On a driverless stacker each swivel castor slides up and down on two guide rods against springs. This part is the lower guide, and the springs push up against it.

Datum: the castor's swivel axis.

- The rods are 20 mm thick, 70 mm to either side of the axis, in a line across the truck. They run in bushes 23 mm outside and 15 mm long, in line with a second pair in the deck above.
- The springs are 42 mm outside.
- Support is available from an inner wall 125 mm from the axis and an outer skin 104 mm from it.
- When the castor bottoms, up to 4.9 kN acts upward, shared by both rods. It acts at the wheel, which trails 38 mm from the axis in any direction.
- Underside 216 mm above the floor; the deck begins 109 mm higher.
- Dust and floor dirt; 400 a year.

The part bridges wall and skin, so it is a plain plate, 229 x 80 mm, welded at both ends. Its bush holes lie off its middle, because the two supports are not equally far from the castor.

It is laser-cut from 15 mm S355. The thickness equals the bushes' length, so they sit flush and the springs bear on flat metal. The 80 mm width leaves 19 mm beside each spring.

The rods stand close to the supports, which keeps bending low. The worst case is a wheel that trails toward the inner rod, which then takes 4.9 x 108 / 140 = 3.78 kN and leaves 1.12 kN to the outer one. The inner wall bears 3.04 kN of this, 55 mm from the rod, so the moment at the rod is 167 N m. Through the bush hole 57 mm of width is left: 167,000 / 2,140 = 78 MPa, against a yield strength of 355 MPa.

Welding would pull the holes out of line with those in the deck. The 23 mm seats are therefore reamed afterwards, in line with the upper pair. Each has a 0.5 mm lead-in at the top for pressing in the bush.

The part in CadQuery (millimetres):

```python
"""Castor shelf."""

import cadquery as cq

SIDES = (-1, 1)  # right, left
PLATE = 15  # heavy plate of chassis, mast and carriage
WELL_Y = 205
WELL_T = 10
SKIRT_Y = 452
SKIRT_T = 8
CASTOR_Y = 340
GUIDE_STEP = 70
GUIDE_BUSH = 23


def bush_seats(body, points):
    """Through the plate from above, with a lead-in."""
    return (
        body.faces(">Z")
        .workplane(origin=(0, 0, PLATE))
        .pushPoints(points)
        .cskHole(GUIDE_BUSH, GUIDE_BUSH + 1, 90)
    )


shelf = (
    cq.Workplane("XY", origin=(0, (SKIRT_Y - SKIRT_T + WELL_Y + WELL_T) / 2 - CASTOR_Y, 0))
    .box(80, SKIRT_Y - SKIRT_T - WELL_Y - WELL_T, PLATE, centered=(True, True, False))
    .edges("|Z")
    .fillet(3)
)
shelf = bush_seats(shelf, [(0, s * GUIDE_STEP) for s in SIDES])

result = shelf
```
